- Throws grain of 0.5 to 6 mm outward from under a drone's hopper, up to 40 kg a minute.
- Datum: the ground, with the spindle upright. The spindle is 10 mm across with two flats 8.2 mm apart, from 66 to 85 mm high, and an M8 thread below, ending at 49 mm. The disc is clamped up against a washer whose face is 84 mm high.
- Grain falls through windows between 36 and 76 mm radius.
- A fixed shroud surrounds the disc. Its lower rim is 68 mm high at 204 mm radius, and grain must leave beneath it.
- 1,100 rpm, with 1.5 N m steady and 2.5 peak.
- Stubble below, abrasive and corrosive grain above.
- 3,000 a year.

At 1,100 rpm a 120 mm radius gives the rim 13.8 m/s. The flow then needs 0.67 kg/s × 115 rad/s × 0.12² m² = 1.1 N m, inside the steady 1.5. A larger disc would soon use that up.

I mould disc, hub and six vanes as one piece of PA6-GF30, so nothing can come loose or rust. The plate is 2.5 mm thick. The vanes start at 24 mm radius, inside the falling grain, and stand 15 mm high. From 84 mm outward they slope down, to end 1.4 mm lower than the shroud's rim, so the grain they carry leaves beneath it.

The hub is 22 mm long. Its flats touch the spindle over 18 mm and carry the peak torque with about 25 MPa at their edges, which the plastic can bear. Below, a thin skirt reaches down to 43 mm and encloses the nut and the spindle's end, so stubble meets a smooth ring. Everything draws straight up and down, and the mould needs no slides.

The model, in FreeCAD:

```python
"""Spreading disc."""

import math

import FreeCAD as App
import Part
from FreeCAD import Vector

DISC_BEARING = (10, 12.9, 19, 5)
DISC_BEARING_Z = (104, 127)
SPINDLE_SPACER = DISC_BEARING[0] + 0.1, 12.8, DISC_BEARING_Z[1] - DISC_BEARING_Z[0] - DISC_BEARING[3]  # between the inner rings, and under the lower one
SHROUD_RIM = 68
DISC_R, DISC_Z, DISC_T, VANES = 120, 58.5, 2.5, 6
VANE_PROFILE = [(0, 76), (84, 76), (DISC_R, SHROUD_RIM - 2)]  # the vanes end lower than the shroud's rim, so the grain flies out under it
HUB_WASHER_T, HUB_RECESS_R, SKIRT_R, SKIRT_Z = 2, 10, 26, 43
DISC_HUB = 62, DISC_BEARING_Z[0] - SPINDLE_SPACER[2] - HUB_WASHER_T
SPINDLE_FLAT = 4.1

ORIGIN, X_AXIS, Z_AXIS = Vector(0, 0, 0), Vector(1, 0, 0), Vector(0, 0, 1)


def turned(profile):
    """Revolves (radius, z) corners about z."""
    points = [Vector(r, 0, z) for r, z in profile]
    face = Part.Face(Part.makePolygon(points + points[:1]))
    return face.revolve(ORIGIN, Z_AXIS, 360)


def drafted_vane(x0, x1, y0, y1, z0, z1, draft):
    """A block along x that narrows upward on all four sides."""
    height = z1 - z0
    inset = height * math.tan(math.radians(draft))
    # the wedge narrows along y, so it is stood up afterwards
    wedge = Part.makeWedge(x0, 0, y0, y0 + inset, x0 + inset,
                           x1, height, y1, y1 - inset, x1 - inset)
    return wedge.rotated(ORIGIN, X_AXIS, 90).translated(Vector(0, 0, z0))


disc = turned([(0, DISC_HUB[0]), (HUB_RECESS_R - 1, DISC_HUB[0]), (HUB_RECESS_R, DISC_Z), (SKIRT_R - 2.8, DISC_Z), (SKIRT_R - 2.4, SKIRT_Z), (SKIRT_R - 0.4, SKIRT_Z), (SKIRT_R, DISC_Z),
               (DISC_R, DISC_Z), (DISC_R, DISC_Z + DISC_T), (13, DISC_Z + DISC_T), (11, DISC_HUB[0] + 3), (8.7, DISC_HUB[0] + 4), (8.3, DISC_HUB[1]), (0, DISC_HUB[1])])

vane = drafted_vane(24, DISC_R - 2, -1.4, 1.4, DISC_Z + DISC_T, VANE_PROFILE[0][1], 1)
disc = disc.multiFuse([vane.rotated(ORIGIN, Z_AXIS, 360 * n / VANES) for n in range(VANES)]).removeSplitter()

# turned by half a pitch, so that the cone's seam lies between two vanes
vane_cut = turned([*VANE_PROFILE[1:], (DISC_R, VANE_PROFILE[0][1])])
disc = disc.cut(vane_cut.rotated(ORIGIN, Z_AXIS, 180 / VANES))

bore_h = DISC_HUB[1] - DISC_HUB[0]
bore = Part.makeCylinder(DISC_BEARING[0] / 2 + 0.05, bore_h, Vector(0, 0, DISC_HUB[0]))
flats = Part.makeBox(2 * SPINDLE_FLAT + 0.1, 2 * DISC_BEARING[0], bore_h,
                     Vector(-SPINDLE_FLAT - 0.05, -DISC_BEARING[0], DISC_HUB[0]))
disc = disc.cut(bore.common(flats))

result = disc
Part.show(result)
```
